Four syringe pumps sit side by side in an instrument's wall at 64.5 mm pitch, and each needs a front that fills its share of the wall and carries it. The pump is a box 44.4 mm wide, 127 high and 110 deep, weighing 1.2 kg, with its front 3 mm behind the wall's face and two M3 threads in both its top and its bottom, 12 mm either side of the middle and 11 mm behind its front. From the pump's middle height, the wall's M4 threads are on the centre line at −133 and +134 mm, the deck lies at −147 and a beam's lip at +143.4. Two tubes screw into the valve, and a cable with 130 mm free from its last tie plugs into the pump's back. Syringe and valve project forwards and must stay reachable; solvents may splash, and 160 are needed a year.

A separate bracket behind each panel would add a part and its screws. Here the window for the pump supplies the bracket: two tabs, bent inwards from its top and bottom edges, reach 20 mm back and hold the pump between them. One 1.9 mm sheet of 5052 does both jobs, and pump and panel come out together after two M4 screws, once the tubes and the cable are off. The cable lets the pump only about 40 mm forward, so its plug is drawn first, from behind the wall, with the panel to the right of the pumps removed. Behind that panel lie the 230 V terminals of the mains inlet and the power supply, so the instrument's mains lead must be unplugged before it comes off.

The load is small. The pump weighs 11.8 N, with its middle 44 mm behind the tab screws, so 11.8·44/127 = 4 N pulls at one tab and pushes at the other.

The panel is 63.7 mm wide, which leaves 0.8 mm between neighbours, and 284 mm high. The window is 45.4 mm wide, 0.5 mm clear of the pump on each side, and leaves 9 mm of sheet beside it. The tabs are 41.4 mm wide, with 3.4 mm holes for the M3 screws. They stand 127.5 ± 0.3 mm apart over the paint, which leaves the pump 0.2 to 0.8 mm of play. At exactly 127 mm it would have none: bends stray by a few tenths and paint takes a little more, so some panels would not go over their pumps. The M3 screws then draw the tabs onto the pump.

The part in CadQuery (millimetres):

```python
"""Pump panel. Two tabs, bent in from the window, carry the pump; z = 0 is the pump's middle."""

import cadquery as cq

CLEAR = {2: 2.4, 2.5: 2.9, 3: 3.4, 4: 4.5, 5: 5.5, 6: 6.6}
PANEL_T, SEAM = 1.9, 0.4
PANEL_Z, PANEL_SCREW_Z = (171, 455), (179, 446)
PUMP_PITCH, PUMP_Z = 64.5, 312
PUMP_W = 44.4
PUMP_H = 127
TAB_GAP = PUMP_H + 0.5  # within 0.3, over the paint; the pump's screws draw the tabs onto it
PUMP_SCREW_X, PUMP_SCREW_Y, PUMP_TAB = 12, 14, 20

half, window, tab = PUMP_PITCH / 2 - SEAM, PUMP_W / 2 + 0.5, PUMP_W / 2 - 1.5
root = TAB_GAP / 2 + 2.5 * PANEL_T

# Flat panel with its window and screw holes
panel = (
    cq.Workplane("XZ")
    .center(0, sum(PANEL_Z) / 2 - PUMP_Z)
    .rect(2 * half, PANEL_Z[1] - PANEL_Z[0])
    .extrude(-PANEL_T)
    .edges("|Y")
    .fillet(1)
)
openings = (
    cq.Workplane("XZ")
    .rect(2 * window, 2 * root)
    .pushPoints([(0, z - PUMP_Z) for z in PANEL_SCREW_Z])
    .circle(CLEAR[4] / 2)
    .extrude(-PANEL_T)
)
panel = panel.cut(openings)

# Upper tab, bent at an inside radius of one thickness
face = TAB_GAP / 2
upper_tab = (
    cq.Workplane("YZ")
    .moveTo(0, root)
    .lineTo(0, face + 2 * PANEL_T)
    .tangentArcPoint((2 * PANEL_T, face), relative=False)
    .lineTo(PUMP_TAB, face)
    .lineTo(PUMP_TAB, face + PANEL_T)
    .lineTo(2 * PANEL_T, face + PANEL_T)
    .tangentArcPoint((PANEL_T, face + 2 * PANEL_T), relative=False)
    .lineTo(PANEL_T, root)
    .close()
    .extrude(tab, both=True)
)

# Pump screw holes, through both tabs
pump_screws = (
    cq.Workplane("XY")
    .pushPoints([(x, PUMP_SCREW_Y) for x in (-PUMP_SCREW_X, PUMP_SCREW_X)])
    .circle(CLEAR[3] / 2)
    .extrude(root, both=True)
)

result = panel.union(upper_tab).union(upper_tab.mirror("XY")).cut(pump_screws)
```
